This part carries the front wheel of a vehicle's track and is moved forward by up to 11 mm to tighten it, then clamped to the outside of a 3 mm hull wall. Taking the wheel's axis as datum, a spindle seats 6 mm out from the wall, with an 11 mm pilot reaching 2 mm back and a 24 mm flange with M3 holes 8.5 mm above and below; a plate inside the wall has M3 threads 19 and 28 mm behind, and the wall has a level slot 7.2 mm high, from 2.6 mm ahead to 31.6 mm behind. Before any tightening the wall ends 13.5 mm ahead of the axis; from there the side of a removable cab carries on flush with it, and the slider must not touch the cab when it is moved forward over it. A driver 4 mm across must reach the axle's end from inside the hull while the wheel is fitted. In a stalled reverse both runs of the track pull, 61 N together, 27.5 mm out from the wall; wet snow, 20 a year.

Pull on the wheel tries to bend the slider away from its clamps, so it is printed solid in PETG with its layers parallel to the wall. It is 6 mm thick and tapers from 26 mm round the spindle to 10 mm at the rear screw.

The bending moment is 61 N x 24.5 mm = 1,500 N mm. At the first clamp hole 12.4 mm of width is left, so the stress is about 20 MPa even without the tongue.

That tongue is 6.8 mm wide and 2.6 mm deep. It keeps the slider level in the slot and stays short of the wall's inner face, so the plate clamps the wall and not the tongue. Nuts for the spindle sit in pockets 3.4 mm deep at the back, because the wall hides them once the slider is on. A 4.5 mm hole through the middle lets the driver in.

CAD program (CadQuery, mm):

```python
"""Idler slider. It carries a spindle on the outside of the wall, z = 0, and its tongue runs in the wall's slot; its toe stands clear of the cab"""

import math
import cadquery as cq

M3_CLEAR = 3.4
NUT_AF = 5.5
NUT_PLAY = 0.3
LEAD_IN = 0.4
PLAY = 0.2
MOTOR_HOLES = 17
MOUNT_T = 6
SPINDLE_D = 11
SPINDLE_PILOT_L = 2
SLIDER_D, SLIDER_TAIL_D, CLAMPS, SLIDER_TOE, SLIDER_RELIEF, SLIDER_NUT_POCKET = 26, 10, (19, 28), -2, 0.5, 3.4
TONGUE, TONGUE_W, TONGUE_H = (12, CLAMPS[1]), 6.8, 2.6
AXLE_WAY = 4.5  # from inside the hull, a 4 mm screwdriver holds the axle by its socket and up to its bearing while the idler is locked on


def polar(r, angle):
    return r * math.cos(math.radians(angle)), r * math.sin(math.radians(angle))


def turned(profile):
    """Revolves a list of (radius, z) about Z."""
    return cq.Workplane("XZ").polyline(profile).close().revolve(360, (0, 0), (0, 1))


def bore(d, depth, mouth=LEAD_IN):
    """A flat-bottomed hole with a lead-in, down from the origin, to cut away."""
    return turned([(0, 0), (0, -depth), (d / 2, -depth), (d / 2, -mouth), (d / 2 + mouth, 0)])


def tapered(big, small, length):
    """The outline round a circle at the origin and a smaller one on +X."""
    angle = math.degrees(math.acos((big - small) / 2 / length))
    (x0, y0), (x1, y1) = polar(big / 2, angle), polar(small / 2, angle)
    return (
        cq.Workplane("XY")
        .moveTo(x0, y0)
        .threePointArc((-big / 2, 0), (x0, -y0))
        .lineTo(length + x1, -y1)
        .threePointArc((length + small / 2, 0), (length + x1, y1))
        .close()
    )


tongue = (
    cq.Workplane("XY", origin=(sum(TONGUE) / 2, 0, 0))
    .slot2D(TONGUE[1] - TONGUE[0] + TONGUE_W, TONGUE_W)
    .extrude(-TONGUE_H)
    .faces("<Z")
    .edges()
    .chamfer(LEAD_IN)
)
relief = cq.Workplane("XY").box(SLIDER_D, SLIDER_D, SLIDER_RELIEF, centered=(True, True, False))
motor_holes = [(0, way * MOTOR_HOLES / 2) for way in (-1, 1)]
nut_pockets = (
    cq.Workplane("XY")
    .pushPoints(motor_holes)
    .polygon(6, (NUT_AF + NUT_PLAY) / math.cos(math.radians(30)))
    .extrude(SLIDER_NUT_POCKET)
)

slider = (
    tapered(SLIDER_D, SLIDER_TAIL_D, CLAMPS[1])
    .extrude(MOUNT_T)
    .faces(">Z")
    .edges()
    .chamfer(LEAD_IN)
    .union(tongue)
    .cut(relief.translate((SLIDER_TOE - SLIDER_D / 2, 0, 0)))
    .cut(bore(SPINDLE_D + PLAY, SPINDLE_PILOT_L + PLAY).translate((0, 0, MOUNT_T)))
    .cut(cq.Workplane("XY").circle(AXLE_WAY / 2).extrude(MOUNT_T))
    .cut(nut_pockets)
    .copyWorkplane(cq.Workplane("XY", origin=(0, 0, MOUNT_T)))
    .pushPoints([(x, 0) for x in CLAMPS] + motor_holes)
    .hole(M3_CLEAR)
)

result = slider
```
